An air cylinder must swing a 19.05 mm shaft through 104 degrees to open a pair of pallet hooks, and this lever joins the two. The cylinder has a stroke of 100 and pushes with up to 750 N. Its rod ends in an eye 16 thick, which turns on a shoulder screw of 10 diameter with an M8 thread 13 long. The eye runs beside the lever, and from the eye's face there are 42 mm along the shaft before the next part. The lever must not slip on the shaft. It works indoors, in cardboard dust, and 24 a year are needed.

Stroke and swing fix the lever's length. The pin must move 100 along a chord of 104 degrees, so its radius is 50 / sin 52° = 63.5 mm.

At most the cylinder turns the shaft with 750 N x 63.5 = 48 Nm. The lever is welded on, which rules out slip; its hole of 19.2 slides over the bar first. A round hub of 42 leaves 11 of metal about the hole for the weld.

Plate of 15.88 takes the screw's whole 13 mm thread, so no nut is needed behind. The arm is 30 wide. Where its edges leave the hub, 49 from the pin, it sees 750 N x 49 = 37 Nm, only 15 MPa, so S235 is enough. The outline is laser-cut and the pin's hole drilled and tapped. The shaft's hole is cut small and bored to 19.2, as a laser's taper in plate this thick could use up the 0.15 of play on the bar.

The model, in build123d:

```python
"""Hook lever."""

import math
from build123d import *

T16 = 15.88
PIN_D = 19.05
HOOK_SWING = {"front": 90, "rear": 104}
SWING_STROKE = 100
LEVER_R = {name: SWING_STROKE / 2 / math.sin(math.radians(swing / 2)) for name, swing in HOOK_SWING.items()}
CUT = Mode.SUBTRACT


def pierce(diameter, points=((0, 0),)):
    with Locations(*points):
        Circle(diameter / 2, mode=CUT)


radius = LEVER_R["rear"]

with BuildPart() as lever:
    with BuildSketch():
        Circle(21)
        with Locations((radius / 2, 0)):
            SlotCenterToCenter(radius, 30)
        pierce(PIN_D + 0.15)
        pierce(8, [(radius, 0)])
    extrude(amount=T16)

result = lever.part
```
